- Closes the top, rear and left of a 56×49×34 mm electronics case, and carries its rail fixing. It slides on from the rear.
- Datum, mm: x right from mid-width, y back from the front, z up from the underside.
- Chassis lip: y 0 to 8.8, z 33 to 34, with an M3 countersunk screw down at (-9.6, 5.3).
- Chassis floor: top face z 1, M3 screw up at (4, 43.8).
- Chassis tab: outer face x -26.7, M3 thread at y 7.8, z 4.7.
- Chassis right wall: x 27 to 28, top edge z 32.8.
- Chassis front wall: y 0 to 1.
- Main board: x ±26.2, rear edge y 47.2, screw heads to z 30.3.
- Power board, over the floor's screw: underside z 5, rear edge y 47.2.
- Mode switch, worked from the left: 9.2×7.5, centre y 34.5, z 23.75; face at x -24.8, sliders to x -26.6.
- Rail fixing: M3 screws into the rear at (x, z) = (13, 16.5), (-21, 9.5), (-21, 23.5); hand pushes to 50 N.
- Warm air must pass the left side; no hole over 2.5 mm.
- Quantity: 3,000 a year.

The cover has to slide under a fixed lip and still end level with it. Its front edge therefore steps down 1.3 mm at 30 degrees, the sheet's thickness plus 0.3 mm for paint and bending, and runs 7 mm under the lip.

It is 1 mm zinc-coated DC01 steel, turret-punched, folded and powder-coated; the step needs an offset tool in the press brake.

A foot, 11 mm wide, turns in from the rear wall 0.3 mm above the floor. Foot and tongue each have a tapped collar with 2.1 mm of thread, because 1 mm of sheet would give an M3 screw only two turns. The left wall has a countersunk hole for the tab's screw.

The rear has three 4.2 mm holes for clinch nuts, so the rail fixing can be screwed on from outside. The left wall has a window of the switch's own size and sixty-nine 2 mm air holes, with at least 1.4 mm of steel between them. The switch's face stands 2.2 mm behind the window, so nothing thicker gets past it.

CAD program (FreeCAD, mm):

```python
"""Cover."""

import math
import FreeCAD as App
import Part
from FreeCAD import Vector

W, D, H = 56, 49, 34
T, BEND_R, SEAM = 1, 0.5, 0.2
FIT = 0.3  # where tongue, foot and tabs lap the other half: two coats of powder and a bend's scatter
BEND = T + BEND_R
FLAT_X = W / 2 - BEND  # where the sides' bends start
EDGE_X = 27.3  # right edge of lip, top and floor
SIDE_Z = (T + SEAM, H - T - SEAM)
CORNER_R = 1
LIP = 8.8
TONGUE_Y, STEP, JOGGLE = 1.8, T + FIT, 30  # front edge, drop and step angle of the cover's tongue
JOGGLE_FLAT = (STEP - (2 * BEND_R + T) * (1 - math.cos(math.radians(JOGGLE)))) / math.sin(math.radians(JOGGLE))
JOGGLE_RUN = (2 * BEND_R + T) * math.sin(math.radians(JOGGLE)) + JOGGLE_FLAT * math.cos(math.radians(JOGGLE))
RELIEF = 1.2
RELIEF_DEEP = 0.5
FOOT_W, FOOT_L, FOOT_Z = 11, 9, T + FIT  # the cover's screw flange
M3 = 3
SINK_D = 5.4
SINK_HOLE = 4
COLLAR_H = 1.1
TOP_SCREW, SIDE_SCREW = (-9.6, 5.3), (7.8, 4.7)
FOOT_SCREW = (4, 43.8)
VENT_D, VENT_FIRST, VENT_PITCH = 2, (3.6, 30.5), (3.5, 3.4)
LEFT_ROWS = (12, 7, 7, 7, 12, 12, 12)
SPACER_L = 25
BOSS_H = 1.5
MAIN_Z = T + BOSS_H + SPACER_L
SWITCH_AT = (23.2, 34.5)
SWITCH_BODY = (9.2, 10.8, 7.5)
CLIP_AT = (6, 16.5)
CLIP_SCREWS = [(7, 0), (-27, -7), (-27, 7)]  # the rail fixing's screws, in x and z from CLIP_AT
CLINCH_HOLE = 4.2


def around(middle, size):
    return middle - size / 2, middle + size / 2


def vents(rows):
    return [(VENT_FIRST[0] + k * VENT_PITCH[0], VENT_FIRST[1] - row * VENT_PITCH[1]) for row, count in enumerate(rows) for k in range(count)]


FOOT_X = around(FOOT_SCREW[0], FOOT_W)
SWITCH_WINDOW = (*around(SWITCH_AT[1], SWITCH_BODY[0]), *around(MAIN_Z - SWITCH_BODY[2] / 2, SWITCH_BODY[2]))


def span(x0, x1, y0, y1, z0, z1):
    """A box between limits."""
    return Part.makeBox(x1 - x0, y1 - y0, z1 - z0, Vector(x0, y0, z0))


def folded(normal, *points):
    """The section of bent sheet about a middle line."""
    radius = BEND_R + T / 2
    edges = []
    for line in (points, points[::-1]):  # up one face of the sheet, back along the other
        legs = [(b - a).normalize() for a, b in zip(line, line[1:])]
        sides = [normal.cross(leg) * (T / 2) for leg in legs]
        here, end = line[0] + sides[0], line[-1] + sides[-1]
        for i, corner in enumerate(line[1:-1]):
            half = legs[i].getAngle(legs[i + 1]) / 2
            setback = radius * math.tan(half)
            a = corner - legs[i] * setback + sides[i]
            b = corner + legs[i + 1] * setback + sides[i + 1]
            inward = (legs[i + 1] - legs[i]).normalize()
            centre = corner + inward * (radius / math.cos(half))
            middle = centre - inward * (a - centre).Length
            edges += [Part.LineSegment(here, a), Part.Arc(a, middle, b)]
            here = b
        edges += [Part.LineSegment(here, end), Part.LineSegment(end, line[-1] - sides[-1])]
    return Part.Face(Part.Wire([edge.toShape() for edge in edges]))


def tapped_collar(body, place, way):
    """The place lies on the sheet's outer face; way is the collar's direction along z."""
    length = T + COLLAR_H
    collar = Part.makeCylinder((M3 + T) / 2, length, place, Vector(0, 0, way))
    bore = Part.makeCylinder(M3 / 2, length, place, Vector(0, 0, way))
    return body.fuse(collar).cut(bore)


ramp = STEP / math.tan(math.radians(JOGGLE))
low, high = around(LIP + JOGGLE_RUN / 2, ramp)

# tongue, top and rear
cover = folded(
    Vector(1, 0, 0),
    Vector(-FLAT_X, TONGUE_Y, H - T / 2 - STEP),
    Vector(-FLAT_X, low, H - T / 2 - STEP),
    Vector(-FLAT_X, high, H - T / 2),
    Vector(-FLAT_X, D - T / 2, H - T / 2),
    Vector(-FLAT_X, D - T / 2, SIDE_Z[0]),
).extrude(Vector(2 * FLAT_X, 0, 0))
top = span(-W / 2, EDGE_X, LIP + JOGGLE_RUN, D - BEND, H - T, H)

# corner to the left side
corner = folded(
    Vector(0, 0, 1),
    Vector(0, D - T / 2, SIDE_Z[0]),
    Vector(T / 2 - W / 2, D - T / 2, SIDE_Z[0]),
    Vector(T / 2 - W / 2, D - 2 * BEND, SIDE_Z[0]),
).extrude(Vector(0, 0, H - BEND - SIDE_Z[0]))

left = (-W / 2, T - W / 2)
side = span(*left, T + SEAM, D - BEND, SIDE_Z[0], H - BEND)
front_corners = [e for e in side.Edges if e.BoundBox.XLength > T / 2 and e.BoundBox.YMax < D / 2]
side = side.makeFillet(CORNER_R, front_corners)
side = side.cut(span(*left, *SWITCH_WINDOW))
side = side.cut([Part.makeCylinder(VENT_D / 2, T, Vector(-W / 2, y, z), Vector(1, 0, 0)) for y, z in vents(LEFT_ROWS)])
cover = cover.multiFuse([top, corner, side])

# screw flange between its reliefs
relief = span(
    FOOT_X[0] - RELIEF,
    FOOT_X[1] + RELIEF,
    D - T,
    D,
    0,
    FOOT_Z + BEND + RELIEF_DEEP,
)
foot = folded(
    Vector(1, 0, 0),
    Vector(FOOT_X[0], D - T / 2, H / 2),
    Vector(FOOT_X[0], D - T / 2, FOOT_Z + T / 2),
    Vector(FOOT_X[0], D - FOOT_L, FOOT_Z + T / 2),
).extrude(Vector(FOOT_W, 0, 0))
cover = cover.cut(relief).fuse(foot)

# screws
side_screw = Vector(-W / 2, *SIDE_SCREW)
hole = Part.makeCylinder(SINK_HOLE / 2, T, side_screw, Vector(1, 0, 0))
sink = Part.makeCone(SINK_D / 2, SINK_HOLE / 2, (SINK_D - SINK_HOLE) / 2, side_screw, Vector(1, 0, 0))
cover = cover.cut(hole).cut(sink)
cover = tapped_collar(cover, Vector(*TOP_SCREW, H - STEP), -1)
cover = tapped_collar(cover, Vector(*FOOT_SCREW, FOOT_Z), 1)

clinch_holes = [
    Part.makeCylinder(CLINCH_HOLE / 2, T, Vector(CLIP_AT[0] + x, D, CLIP_AT[1] + z), Vector(0, -1, 0))
    for x, z in CLIP_SCREWS
]
result = cover.cut(clinch_holes).removeSplitter()
Part.show(result)
```
